Between the table of a horizontal axis and a vertical actuator sits this adapter, 60 a year, which must let the actuator be taken off while the axis stays in place. Heights count from the top of the actuator's body, which is 32 mm wide and 122 mm long with M4 threads 11 mm to either side at -6 and -116; the table has M4 threads 12 mm to either side at -53.5 and -87.5, and 4 mm dowels, 5 mm proud, at those heights 5 mm right of the middle, and the axis behind covers everything from -41 to -100. A small hexagon key must reach a set screw in the middle at -5.5, a cable arm needs M4 threads behind at 14 and 2 mm left, height -17.5, a cable clip an M3 thread at 1.5 mm left, height 2.5, and a snagged tool can pull 200 N sideways at -189.

The two screw patterns decide the order of work. The table's screws lie behind the actuator, so they go in from the front and the actuator then covers them. The actuator's own screws lie above and below the axis, where a key gets at them from behind. It therefore comes off without disturbing the plate.

I mill it from aluminium 6061, 40 mm wide and 10 mm thick, from 7 mm above the body's top down to its lower end. The thickness lets heads sink 4.5 mm from either face and leaves 5.5 mm under them, so both neighbours seat flat.

The snag acts 118.5 mm below the table's middle. Over dowels 34 mm apart that is about 700 N, plus 100 N direct, and 800 / (4 x 5) = 40 MPa of pressure in the reamed holes. Hole for the key, and threads for arm and clip, go straight through.

CAD program (CadQuery, mm):

```python
"""Z plate."""

import math
import cadquery as cq

EDGE, LEAD_IN, AIR = 0.5, 0.3, 0.3
DOWEL_FREE = 4.03
DOWEL_IN = 5
TABLE_DOWEL = 5
Y_WIDTH, Y_STRIP = 58, 25
Y_TABLE, Y_PAD_PITCH = 42, 24
Y_CHANNEL = Y_STRIP + 1
Y_PAD_Y = (Y_TABLE + Y_CHANNEL) / 4
XY_FOOT = 13
XY_MIDDLE = XY_FOOT + EDGE + Y_WIDTH / 2
Z_PLATE_W, Z_PLATE_T, Z_PLATE_TOP, Z_PLATE_TABLE = 40, 10, 7, -70.5  # heights from the top of the Z body
Z_BODY_L = 122
Z_KEY_HOLE = 5
Z_COUPLING_AT = -8.5
Z_SET_SCREWS = (3, 12)
Z_MOUNT = [(x, z) for x in (-11, 11) for z in (-6, 6 - Z_BODY_L)]
SHEET_T = 2
Y_TRAY_DROP = 10
Y_CHAIN_H, Y_CHAIN_R = 15, 38
ARM_SCREWS, ARM_SCREW_Z, Z_PLATE_CLIP = (-14, -2), 12.5, (-1.5, 2.5)
CLEARANCE = {4: 4.5}
COUNTERBORE = {4: 8}
COUNTERBORE_DEPTH = 4.5
POINT = math.tan(math.radians(20))  # of a 140 degree drill

# the middle of the arm's pad
ARM_Z = SHEET_T + 2 * Y_CHAIN_R + Y_CHAIN_H - Y_TRAY_DROP - (XY_MIDDLE - Z_PLATE_TABLE)


def reamed(d, depth):
    """A blind dowel hole, sunk from the plate's far face at x = z = 0."""
    drill = round(d, 1) - 0.25
    profile = [
        (0, 0),
        (d / 2 + LEAD_IN, 0),
        (d / 2, LEAD_IN),
        (d / 2, depth),
        (drill / 2, depth),
        (drill / 2, depth + 1),
        (0, depth + 1 + POINT * drill / 2),
    ]
    return (
        cq.Workplane("XY")
        .polyline([(r, Z_PLATE_T - y) for r, y in profile])
        .close()
        .revolve(360, (0, 0, 0), (0, 1, 0))
    )


plate = (
    cq.Workplane("XY")
    .box(Z_PLATE_W, Z_PLATE_T, Z_BODY_L + Z_PLATE_TOP, centered=(True, False, False))
    .translate((0, 0, -Z_BODY_L))
    .edges("|Y")
    .fillet(1)
)

# table screws, from the face at y = 0
plate = (
    plate.copyWorkplane(cq.Workplane("XZ", origin=(0, 0, Z_PLATE_TABLE)))
    .rarray(Y_PAD_PITCH, 2 * Y_PAD_Y, 2, 2)
    .cboreHole(CLEARANCE[4], COUNTERBORE[4], COUNTERBORE_DEPTH)
)

# table dowels
dowel = reamed(DOWEL_FREE, DOWEL_IN + AIR)
for side in (-1, 1):
    plate = plate.cut(dowel.translate((TABLE_DOWEL, 0, Z_PLATE_TABLE + side * Y_PAD_Y)))

# body screws, key hole, clip and arm threads, from the far face; points are (z, x)
plate = (
    plate.copyWorkplane(cq.Workplane("ZX", origin=(0, Z_PLATE_T, 0)))
    .pushPoints([(z, x) for x, z in Z_MOUNT])
    .cboreHole(CLEARANCE[4], COUNTERBORE[4], COUNTERBORE_DEPTH)
    # Lets the hexagon key reach the coupling's lower set screw.
    .pushPoints([(Z_COUPLING_AT + Z_SET_SCREWS[0], 0)])
    .hole(Z_KEY_HOLE)
    .pushPoints([(Z_PLATE_CLIP[1], Z_PLATE_CLIP[0])])
    .hole(3)
    .pushPoints([(ARM_Z + ARM_SCREW_Z, x) for x in ARM_SCREWS])
    .hole(4)
)

result = plate
```
